- Divides the chamber of an oil-free vacuum pump into cells. Five per pump, 50,000 a year.
- Datum: rotor axis.
- Chamber: iron bore, 66 mm, centred 4.5 mm below the axis, 35 mm between its flat end walls.
- Rotor: 56.92 mm diameter, 34.9 mm long. Each slot is 3.06 mm wide, and its centre line passes 15 mm from the axis, leaning forward in the direction of rotation. The slot runs from the rim to 4 mm past the point nearest the axis.
- Motion: 2,800 rpm. The vane must follow the bore, which pushes it back once a turn.
- Load: up to 850 mbar across the part outside the slot.
- Clean, dry air, up to about 115 °C at the outlet. No lubricant is allowed.
- A wearing part, changed from the front.

With no oil, the vane has to lubricate itself, so it is carbon graphite. The section is the same all along, so vanes are sawn from bevelled strip, then ground on flanks and ends.

It is 3 mm thick, with 0.06 mm of play in the slot, and 34.9 mm long, level with the rotor's ends. At 28 mm high it still clears the slot's floor by 0.8 mm when pushed fully in. At full reach 16.4 mm is held and 11.6 mm stands out, where 850 mbar bends it with 0.085 × 11.6² / 2 / 1.5 = 4 MPa. That is low for graphite.

A vane weighs about 5 g, so spin presses it out with roughly 0.005 × 293² × 0.016 = 7 N, and no spring is needed.

Because the slot leans, the bore meets the tip at up to 34°. The trailing side is bevelled by about 40°, which leaves a 0.6 mm land. A square tip would ride on its trailing corner instead.

The part in build123d (millimetres):

```python
"""Vane.

The origin is not on the rotor axis but at the vane's foot, mid-thickness, at its rear end.
x runs out to the tip, y toward the leading side, z along the rotor to the front.
"""

from build123d import *

JOINT_Y = 20
WALL_Y = 55
FRONT_GAP, REAR_GAP = 0.06, 0.04  # cold, with the bearing's play taken up; the hot rotor grows 0.02 toward the cover
BODY_L = WALL_Y - JOINT_Y
ROTOR_L = BODY_L - FRONT_GAP - REAR_GAP
VANE_H = 28
VANE_T = 3
VANE_LAND = 0.6
VANE_BEVEL = 2
VANE_SECTION = [(0, -VANE_T / 2), (VANE_H - VANE_BEVEL, -VANE_T / 2), (VANE_H, VANE_T / 2 - VANE_LAND), (VANE_H, VANE_T / 2), (0, VANE_T / 2)]

with BuildPart() as vane:
    with BuildSketch():
        Polygon(*VANE_SECTION, align=None)
    extrude(amount=ROTOR_L)

result = vane.part
```
